A knob behind the crossbar of a hand truck releases its sliding handle, and this spindle turns the knob's motion into the pull on two lock bars. The crossbar is a channel 20 mm deep with 2 mm walls, with a 9 mm hole in front and a 25 mm hole behind on one axis. Measured from the channel's mid-plane, rearward positive, the bars lie between -2 and 2 mm. Each must move 5.9 mm, in opposite directions, for 36 degrees of turn, driven by a 3 × 14 mm dowel pin in its slot. The knob has a 10 mm bore, starts at 10.5 mm and is cross-pinned with a 3 mm pin at 16.5 mm. An M6 × 10 hexagon screw, 10 mm across flats, closes the front. Only hand force and two light springs act on it. 1,000 a year, in damp air.

All the surfaces that turn in the crossbar share one axis, so the spindle is turned from bar. 303 stainless cuts cleanly and needs no coating that would wear in the holes.

The two pins sit at a radius of 9.5 mm, 18° either side of square to the bars' travel over the turn. That gives 2 × 9.5 × sin 18° = 5.9 mm. They press into a disc 24.8 mm across, which turns in the rear hole. The pins' outer edges reach only 11 mm from the axis, so spindle and pins go in through that hole already assembled. The disc is 8 mm long, to hold the pins square.

An 11 mm hub passes between the bars. Its shoulder meets the front wall from inside, an 8.8 mm nose turns in the front hole, and the M6 screw holds the spindle from outside. The rear stub is 10 mm, cross-drilled for the knob's pin.

CAD program (build123d, mm):

```python
"""Lock spindle. z runs rearward along its axis, from the channel's mid-plane."""

import math
from build123d import *

UP = (Align.CENTER, Align.CENTER, Align.MIN)
SIDES = (-1, 1)  # left, right


def polar(r, angle, about=(0, 0)):
    return about[0] + r * math.cos(math.radians(angle)), about[1] + r * math.sin(math.radians(angle))


CROSSBAR_D = 20
CROSSBAR_WALL = 2
LOCK_CRANK, LOCK_TURN, LOCK_PIN = 9.5, 36, 3
LOCK_PIN_AT = polar(LOCK_CRANK, 90 - LOCK_TURN / 2)
SPINDLE_FRONT_HOLE, SPINDLE_BACK_HOLE, SPINDLE_HUB, SPINDLE_STUB = 9, 25, 11, 10
SPINDLE_FRONT, SPINDLE_DISC = SPINDLE_FRONT_HOLE - 0.2, SPINDLE_BACK_HOLE - 0.2
SPINDLE_DISC_Y, SPINDLE_BACK_Y, SPINDLE_END_Y, KNOB_PIN_Y = 2.5, 10.5, 22, 16.5


def turned(*points):
    """A body of revolution about z from its half section (radius, z)."""
    with BuildPart() as body:
        with BuildSketch(Plane.XZ):
            Polygon(*points, align=None)
        revolve(axis=Axis.Z)
    return body.part


def facing(at, way, x_dir=None):
    return Plane(at, x_dir=x_dir, z_dir=way).location


def across(x, y=0, z=0, way=1):
    """Own z across the spindle, along x; own y rearward along its axis."""
    return facing((x, y, z), (way, 0, 0), (0, way, 0))


SPINDLE_PROFILE = [(SPINDLE_STUB / 2 - 0.5, SPINDLE_END_Y), (SPINDLE_STUB / 2, SPINDLE_END_Y - 0.5), (SPINDLE_STUB / 2, SPINDLE_BACK_Y), (SPINDLE_DISC / 2 - 0.4, SPINDLE_BACK_Y),
                   (SPINDLE_DISC / 2, SPINDLE_BACK_Y - 0.4), (SPINDLE_DISC / 2, SPINDLE_DISC_Y + 0.4), (SPINDLE_DISC / 2 - 0.4, SPINDLE_DISC_Y), (SPINDLE_HUB / 2, SPINDLE_DISC_Y),
                   (SPINDLE_HUB / 2, CROSSBAR_WALL - CROSSBAR_D / 2 + 0.1), (SPINDLE_FRONT / 2, CROSSBAR_WALL - CROSSBAR_D / 2 + 0.1), (SPINDLE_FRONT / 2, -CROSSBAR_D / 2 + 0.1),
                   (SPINDLE_FRONT / 2 - 0.3, -CROSSBAR_D / 2 - 0.2)]
SPINDLE_NOSE, SPINDLE_THREAD, CRANK_PIN_SEAT = SPINDLE_PROFILE[-1][1], 12, LOCK_PIN - 0.03
CRANK_PINS = [(s * LOCK_PIN_AT[0], -s * LOCK_PIN_AT[1]) for s in SIDES]

with BuildPart() as spindle:
    add(turned((0, SPINDLE_END_Y), *SPINDLE_PROFILE, (0, SPINDLE_NOSE)))
    with Locations((0, 0, SPINDLE_NOSE)):
        Cylinder(3, SPINDLE_THREAD, align=UP, mode=Mode.SUBTRACT)  # M6
        Cylinder(2.5, SPINDLE_THREAD + 4, align=UP, mode=Mode.SUBTRACT)
    with Locations(*CRANK_PINS):
        Hole(CRANK_PIN_SEAT / 2)
    with Locations(across(0, 0, KNOB_PIN_Y)):
        Hole(1.5)

result = spindle.part
```
